At the foot of a skimmer's foam cup, a collar must lock the cup into a fixed ring and carry its seal, a sponge O-ring of 88 x 3 mm that is to be pressed 25% against a flat face, the datum. The fixed ring has a 101 mm bore and three notches out to 113 mm, with centrelines at 25 to 45, 145 to 159 and 265 to 279 degrees and ends of 6.5 mm radius; from these, pockets run 25 degrees clockwise under lips whose undersides are 6.5 mm above the datum. Above, the collar takes an acrylic riser tube of 84 mm bore, turned to 89 mm over its last 6 mm, which ends 4.5 mm above the datum; the seal pushes back with 35 N, a full cup holds 12 N of salty waste, and we build 1,000 cups a year.

Everything is set from the seal face. The collar's underside runs 0.5 mm above it, so a groove 1.75 mm deep leaves 2.25 mm for the 3 mm cord, the 25% asked. The groove's inner flank is 88.9 mm across. It stretches the 88 mm ring slightly, so the ring stays on when the cup is off.

PVC sheet of 10 mm, routed, suits the seawater and cements to the riser, which sits 6 mm deep in an 89.4 mm seat.

The body is 100 mm across. Its lowest 3 mm is a plain pilot with a chamfered edge that enters the ring before the lugs do. The lugs are 3 mm thick, reach 112 mm and just touch the lips when home. Their noses slope at 7 degrees and fall about 1 mm, more than the 0.75 mm by which the twist has to press the sponge.

The model, in FreeCAD:

```python
"""Collar. z = 0 is its underside, 0.5 mm above the seal face; the lugs are drawn in their locked position."""

import math

import FreeCAD as App
import Part
from FreeCAD import Vector

PLATE = 10
WALL = 3
EDGE = 1  # chamfer on sheet
FIT = 0.4
SIZED = 1
RAMP, RAMP_AT = 7, 3  # degrees: the slope on a bayonet lug's nose, and how far along the lug it ends
BAYONET_REACH = 6
BAYONET_H = 3
CUP_LUGS = [(0, 20), (120, 134), (240, 254)]  # from nose to tail, in degrees; the long one lets the cup in one way only
COLLAR_D, COLLAR_GAP, PILOT_L, RISER_SEAT = 100, 0.5, 3, 6  # the pilot below the lugs enters the ring first
CUP_CORD = 3
CUP_SQUEEZE = 0.25
CUP_GLAND_D, CUP_GLAND_W, CUP_GLAND_DEPTH = 96.5, 3.8, CUP_CORD * (1 - CUP_SQUEEZE) - COLLAR_GAP  # the ring is stretched on the inner flank
RISER_D = 90
RISER_BORE = RISER_D - 2 * WALL

ORIGIN, X, Z = Vector(0, 0, 0), Vector(1, 0, 0), Vector(0, 0, 1)


def round_lug(d, reach, nose, tail, thickness):
    """One round-ended lug, curved along the disc's edge."""
    r, inner, outer = d / 2, d / 2 - reach, d / 2 + reach
    a = math.radians(tail - nose)
    c, s = math.cos(a), math.sin(a)
    cm, sm = math.cos(a / 2), math.sin(a / 2)
    points = [
        Vector(inner, 0, 0),
        Vector(r, -reach, 0),
        Vector(outer, 0, 0),
        Vector(outer * cm, outer * sm, 0),
        Vector(outer * c, outer * s, 0),
        Vector(r * c - reach * s, r * s + reach * c, 0),
        Vector(inner * c, inner * s, 0),
        Vector(inner * cm, inner * sm, 0),
        Vector(inner, 0, 0),
    ]
    arcs = [Part.Arc(*points[i:i + 3]).toShape() for i in (0, 2, 4, 6)]
    lug = Part.Face(Part.Wire(arcs)).extrude(Vector(0, 0, thickness))
    return lug.rotated(ORIGIN, Z, nose)


def bayonet(d, reach, lugs, thickness):
    """A disc with round-ended lugs."""
    disc = Part.makeCylinder(d / 2, thickness)
    for nose, tail in lugs:
        disc = disc.fuse(round_lug(d, reach, nose, tail, thickness)).removeSplitter()
    corners = [
        e for e in disc.Edges
        if isinstance(e.Curve, Part.Line)
        and abs(math.hypot(e.CenterOfMass.x, e.CenterOfMass.y) - d / 2) < 0.01
    ]
    return disc.makeFillet(0.4 * reach, corners)


def ramped_lugs(d, reach, lugs, thickness):
    """A bayonet's lugs on a narrow ring. Their noses slope, so that the twist presses the seal."""
    ring = bayonet(d, reach, lugs, thickness)
    for nose, _ in lugs:
        ramp = Part.makeBox(3 * reach, 6 * reach, thickness, Vector(-1.5 * reach, -3 * reach, 0))
        ramp = ramp.rotated(ORIGIN, X, RAMP).translated(Vector(d / 2, 0, thickness))
        ring = ring.cut(ramp.rotated(ORIGIN, Z, nose + RAMP_AT))
    return ring.cut(Part.makeCylinder(d / 2 - 1, thickness))


collar = Part.makeCylinder(COLLAR_D / 2, PLATE)
collar = collar.makeChamfer(EDGE, [e for e in collar.Edges if e.BoundBox.ZMax < 0.01])
lugs = ramped_lugs(COLLAR_D, BAYONET_REACH, CUP_LUGS, BAYONET_H)
collar = collar.fuse(lugs.translated(Vector(0, 0, PILOT_L))).removeSplitter()
collar = collar.cut(Part.makeCylinder(RISER_BORE / 2, PLATE))
collar = collar.cut(
    Part.makeCylinder((RISER_D - SIZED + FIT) / 2, RISER_SEAT, Vector(0, 0, PLATE - RISER_SEAT))
)
gland = Part.makeCylinder(CUP_GLAND_D / 2, CUP_GLAND_DEPTH).cut(
    Part.makeCylinder(CUP_GLAND_D / 2 - CUP_GLAND_W, CUP_GLAND_DEPTH)
)

result = collar.cut(gland).removeSplitter()
Part.show(result)
```
